This shaft carries the motor's rotor in a robot joint and drives its gear. Heights start at the front bearing's motor-side face, positive toward the brake.

- Bearings 25 × 37 × 7: −7 to 0 and 30.5 to 37.5.
- Rotor, bore 30: 3 to 25, then a nut M28 × 1 to 30.
- Gear cam, bore 24, pressed on from below: −37.3 to −24.
- Seal lips: on 24 mm at −42 to −38, on 25 mm at −15.5 to −11.5.
- Slip brake, bore 25: 41 to 49.5, pushed outward with 190 N from a loose collar, 37.5 to 41, that stands on the rear bearing's inner ring. Its washers at 44 and 48.5 must turn with the shaft.
- Encoder ring, bore 24, with an M2 set screw: 52.1 to 58.1.
- A 19 mm tube runs through the shaft at another speed.
- 1.9 N m at 3,030 rpm; the brake jerks with up to 2.3 N m.
- 15,000 a year.

Bearings, cam and seals all need hard, true seats on one axis, so the shaft is turned from quenched and tempered 42CrMo4 and nitrided, and then its seats are ground. Without nitriding the steel has about 35 HRC, and lips that rub at 4 m/s want at least 45. Nitriding gives about 55 HRC, 0.3 mm deep, and hardly warps the thin wall. The final grinding takes off only about 0.03 mm a side, so the lips run on the hard skin. The thread is masked, as its crests would turn brittle.

The diameters step down from a 34 mm collar, against which the nut clamps the rotor. Everything else slides on from its own end. The seal and brake lands are 0.04 mm under size, while the cam's seat is 0.03 mm over and the bearings' 0.01 mm. So the cam and the rear bearing pass the lands loosely and don't score them.

A 20 mm bore clears the inner tube by 0.5 mm all round. Two flats, 23 mm across, run from 43 to the end. They drive the brake washers and give the set screw its seat. They leave a 1.5 mm wall, where 2.3 N m makes only about 2 MPa of shear. A groove for a retaining ring behind the last washer takes the 190 N.

The part in FreeCAD (millimetres):

```python
"""Large motor shaft, z toward the brake; the brief's heights start at z = -20."""

import FreeCAD as App
import Part
from FreeCAD import Vector

EDGE = 0.3  # broken edge
LEAD_IN = 0.5
PLAY = 0.04  # of a pilot, on the diameter
PRESS, BEARING_FIT = 0.03, 0.01  # of a press fit and of a bearing's seat, on the diameter

spline_z, spline_t = -58, 10
shaft_d, shaft_bore = 25, 20
bearing_w, bearing_split = 7, 28.8
rotor_bore, nut_m, nut_t = 30, 28, 5
stack = 18
clip_t, clip_groove = 1.2, 23.9

STACK_Z, FRONT_Z = -15, -20  # stator's shoulder; motor side of the front bearing
MAGNET_OUT = 2
SEAL_W = 4
LIP = 1.5
WAVE_H = 3
SHIELD_RECESS = 2
BOARD_POST = 10
CARRIER_POST = 15
BOARD_T = 1.6
STAR_T = 1.5
FRICTION_T = 1
LINING_T = 1
FLAT_DEPTH = 1
STAR_LIFT = WAVE_H + FRICTION_T + LINING_T
TRACK_H, RING_HUB = 3, 3  # both rings are read on their rims, so the standoffs' heights do not enter the gaps
HUB_DROP = 2.5
RING_SPACE = 1
RING_T = TRACK_H + RING_HUB
READER_H = HUB_DROP + RING_T + RING_SPACE + TRACK_H

# the stack, from the output to the lid
race_z = spline_z + spline_t
nose_d, nose_z, cam_z = shaft_d - 1, spline_z - SEAL_W - 0.5, race_z + 4
nut_z = STACK_Z + stack + MAGNET_OUT
rear_z = nut_z + nut_t + 0.5
deck_z = rear_z + bearing_w + LIP + SHIELD_RECESS  # top of the end shield
star_z = deck_z + STAR_LIFT
clip_z = star_z + STAR_T + LINING_T + FRICTION_T
flat_r, flat_z = shaft_d / 2 - FLAT_DEPTH, deck_z + WAVE_H - 1
board_z = deck_z + BOARD_POST
carrier_z = board_z + BOARD_T + CARRIER_POST
motor_ring_z = carrier_z - READER_H - RING_HUB


def outline(*points):
    vectors = [Vector(r, 0, z) for r, z in points]
    return Part.Face(Part.makePolygon(vectors + vectors[:1]))


def ground_seats():
    """Diameter, start and end of each; a seal's land lies under the seat behind it, so that what is pressed on does not score it."""
    cam, front, rear, ring = spline_z + LEAD_IN, FRONT_Z - bearing_w - LEAD_IN, rear_z + bearing_w, motor_ring_z
    return {"nose seal": (nose_d - PLAY, nose_z + 1, cam), "cam": (nose_d + PRESS, cam, cam_z),
            "shaft seal": (shaft_d - PLAY, cam_z + LEAD_IN, front), "front bearing": (shaft_d + BEARING_FIT, front, FRONT_Z),
            "rear bearing": (shaft_d + BEARING_FIT, rear_z, rear), "brake": (shaft_d - PLAY, rear, ring - EDGE),
            "encoder": (nose_d - PLAY, ring, ring + RING_T - EDGE)}


bore, nose, seat, rotor, thread = shaft_bore / 2, nose_d / 2, shaft_d / 2, (rotor_bore - PLAY) / 2, nut_m / 2
step, shoulder, rotor_z, top = bearing_split / 2 - 0.2, rotor_bore / 2 + 2, STACK_Z - MAGNET_OUT, motor_ring_z + RING_T


def seats(*names):
    return [(d / 2, z) for d, *ends in map(ground_seats().get, names) for z in ends]


# nitrided 0.3 deep, all but the thread, before the seats are finish-ground
profile = outline(
    (bore, nose_z), (nose - LEAD_IN, nose_z), *seats("nose seal", "cam"), (seat - 0.2, cam_z), *seats("shaft seal", "front bearing"),
    (step, FRONT_Z), (step, FRONT_Z + 1), (shoulder, FRONT_Z + 1), (shoulder, rotor_z), (rotor, rotor_z),
    (rotor, nut_z - 2 - LEAD_IN), (rotor - LEAD_IN, nut_z - 2), (thread - 0.7, nut_z - 2), (thread - 0.7, nut_z), (thread, nut_z),
    (thread, rear_z - LEAD_IN), (thread - LEAD_IN, rear_z), *seats("rear bearing", "brake"), (seat - 0.15, motor_ring_z),
    *seats("encoder"), (nose - EDGE, top), (bore, top))
shaft = profile.revolve(Vector(0, 0, 0), Vector(0, 0, 1), 360)

# DIN 471
groove_base, groove_h = Vector(0, 0, clip_z - 0.1), clip_t + 0.1
groove = Part.makeCylinder(shaft_d / 2 + 1, groove_h, groove_base).cut(
    Part.makeCylinder(clip_groove / 2, groove_h, groove_base))
shaft = shaft.cut(groove)

# flats that drive the friction washers and the encoder ring
for x in (flat_r, -flat_r - 2 * FLAT_DEPTH):
    shaft = shaft.cut(Part.makeBox(2 * FLAT_DEPTH, shaft_d, top - flat_z, Vector(x, -shaft_d / 2, flat_z)))

result = shaft.removeSplitter()
Part.show(result)
```
